Design the shaft that turns at 1,450 rpm in a three-plunger pump and drives three connecting rods, 28 mm wide and 42 mm apart, through a 20 mm stroke at even spacing round the turn. From the middle rod, the inner rings of two taper roller bearings (30 mm bore, 20 mm wide) rest against it at 62 mm on the drive side and 62.3 mm on the other, a 30 mm seal runs 88 to 95 mm out, and a pulley sits from 104 to 154 mm on a 28 mm diameter with an 8 × 7 × 45 mm key and an M10 end screw. Each rod pushes with up to 8.9 kN, two at a time, the torque reaches 95 N m, lubrication is by splash, the shaft must enter through a 72 mm bore, and 4,000 a year are needed.

With two rods loaded, the middle pin bends under about 459 N m between bearings some 145 mm apart. A 34.95 mm pin then sees 109 MPa nominal, and more in its 1.5 mm fillets. That calls for forged 42CrMo4, quenched and tempered, then induction hardened to 54 HRC and ground.

The pins stand 10 mm off the axis, 120 degrees apart. They are 28.4 mm long, which gives the rods 0.4 mm of side play and leaves 13.6 mm of web between pins. The round 40 mm webs swing within about 61 mm, so the shaft passes the 72 mm bore in one piece.

The bearing seats are 30.02 mm for a press fit. The seal track beyond is 29.9 mm, so the bearing ring slides over it without scratching it. The keyway is 4 mm deep. Centres in the blind end, on the main axis and on each pin's axis, let the pins be turned from the forging.

CAD program (CadQuery, mm):

```python
"""Crankshaft."""

import math
import cadquery as cq

PITCH = 42
LANES = (-PITCH, 0, PITCH)
COARSE = {6: 1, 8: 1.25, 10: 1.5}
TAP_DRILL = {6: 5, 8: 6.8, 10: 8.5}
PLAY, TIGHT = 0.05, 0.02  # running and press fits, on the diameter
SHIM_T = 0.3
THROW, PHASES = 10, (180, 60, 300)
JOURNAL_D, JOURNAL_END, SHAFT_D, SHAFT_END = 30, 104, 28, 154
TRACK_D, TRACK_AT = 29.9, 84  # the bearing passes clear over the shaft seal's track
KEY_W, KEY_H, KEY_L, KEY_DEPTH, KEY_AT = 8, 7, 45, 4, 129  # DIN 6885
CENTRE_D, CENTRE_TAP = 12, 22  # DIN 332 centre with an M10 thread
SHOULDER, SHOULDER_D, BLIND_END, BLIND_CENTRE_D = 62, 39, -83, 5
CRANKPIN_D, CRANKPIN_L, CRANKPIN_R, WEB_D, WEB_AT, CRANK_DRAFT = 35, 28.4, 1.5, 40, 16, 12
FORGE_STOCK = 1.5


def tan(degrees):
    return math.tan(math.radians(degrees))


def turned(profile):
    """A solid of revolution about z, from (radius, z) corners."""
    return cq.Workplane("XZ").polyline(profile).close().revolve(360, (0, 0, 0), (0, 1, 0))


def drilled_depth(size, depth):
    return depth + 2 * COARSE[size]


def tapped(size, depth):
    """A blind tapped hole down from z = 0, with the drill's point."""
    r, floor = TAP_DRILL[size] / 2, drilled_depth(size, depth)
    return turned([(0, 0), (size / 2, 0), (size / 2, -depth), (r, -depth), (r, -floor), (0, -floor - r / tan(59))])


CRANKPINS = [(THROW * math.cos(math.radians(a)), THROW * math.sin(math.radians(a)), -y) for a, y in zip(PHASES, LANES)]
BLIND_SHOULDER = -SHOULDER - SHIM_T


def crank_stations():
    """(x, y, z, radius) of each round section of the forging."""
    s = FORGE_STOCK
    rows = [(0, 0, SHAFT_END + 3 * s, JOURNAL_D / 2 + s), (0, 0, SHOULDER + 2 * s, JOURNAL_D / 2 + s), (0, 0, SHOULDER + s, SHOULDER_D / 2), (0, 0, SHOULDER - s, SHOULDER_D / 2)]
    half = [(WEB_AT, WEB_D / 2), (CRANKPIN_L / 2 - 0.5, WEB_D / 2), (CRANKPIN_L / 2 - 2, CRANKPIN_D / 2 + s)]
    for x, y, z in CRANKPINS:
        rows += [(x, y, z + dz, r) for dz, r in half] + [(x, y, z - dz, r) for dz, r in half[::-1]]
    return rows + [(0, 0, -z - SHIM_T, r) for x, y, z, r in rows[3:0:-1]] + [(0, 0, BLIND_END - 3 * s, JOURNAL_D / 2 + s)]


def crank_section(x, y, z, r):
    # round, with draft up to the parting
    tip = r / math.cos(math.radians(CRANK_DRAFT))
    dx, dy = r * math.cos(math.radians(CRANK_DRAFT)), r * math.sin(math.radians(CRANK_DRAFT))
    return (
        cq.Workplane("XY", origin=(x, y, z))
        .moveTo(tip, 0)
        .lineTo(dx, dy)
        .threePointArc((0, r), (-dx, dy))
        .lineTo(-tip, 0)
        .lineTo(-dx, -dy)
        .threePointArc((0, -r), (dx, -dy))
        .close()
        .val()
    )


def crank_forging():
    forging = cq.Workplane(obj=cq.Solid.makeLoft([crank_section(*station) for station in crank_stations()], True))
    # draft on both ends
    half = [(0, SHAFT_END + 2 * FORGE_STOCK), (WEB_D, SHAFT_END - 1), (WEB_D, BLIND_END + 1), (0, BLIND_END - 2 * FORGE_STOCK)]
    ends = cq.Workplane("YZ").polyline(half[::-1] + [(-y, z) for y, z in half[1:3]]).close().extrude(WEB_D, both=True)
    return forging.intersect(ends)


JOURNAL_R = (JOURNAL_D + TIGHT) / 2

r, track, end = JOURNAL_R, TRACK_D / 2, SHAFT_D / 2
shaft = crank_forging().intersect(
    turned([(0, SHAFT_END), (end - 1, SHAFT_END), (end, SHAFT_END - 1), (end, JOURNAL_END), (track - 0.3, JOURNAL_END), (track, JOURNAL_END - 1), (track, TRACK_AT), (r, TRACK_AT),
            (r, SHOULDER), (WEB_D, SHOULDER), (WEB_D, BLIND_SHOULDER), (r, BLIND_SHOULDER), (r, BLIND_END + 1), (r - 1, BLIND_END), (0, BLIND_END)])
)

groove = (
    cq.Workplane("XZ")
    .moveTo((CRANKPIN_D - PLAY) / 2 + 5, 0)
    .rect(10, CRANKPIN_L)
    .revolve(360, (0, 0, 0), (0, 1, 0))
    .edges("%CIRCLE")
    .fillet(CRANKPIN_R)
)
for pin in CRANKPINS:
    shaft = shaft.cut(groove.translate(pin))

keyway = (
    cq.Workplane(cq.Plane(origin=(0, end - KEY_DEPTH, KEY_AT), xDir=(0, 0, 1), normal=(0, 1, 0)))
    .slot2D(KEY_L, KEY_W - TIGHT)
    .extrude(KEY_H)
)
shaft = shaft.cut(keyway)

centre = turned([(0, 0), (CENTRE_D / 2, 0), (0, -CENTRE_D / 2 / tan(30))])
shaft = shaft.cut(tapped(10, CENTRE_TAP).translate((0, 0, SHAFT_END))).cut(centre.translate((0, 0, SHAFT_END)))

blind_centre = turned([(0, 0), (BLIND_CENTRE_D / 2, 0), (0, BLIND_CENTRE_D / 2 / tan(30))])
for x, y in [(0, 0)] + [(x, y) for x, y, z in CRANKPINS]:  # centres for turning
    shaft = shaft.cut(blind_centre.translate((x, y, BLIND_END)))

result = shaft
```
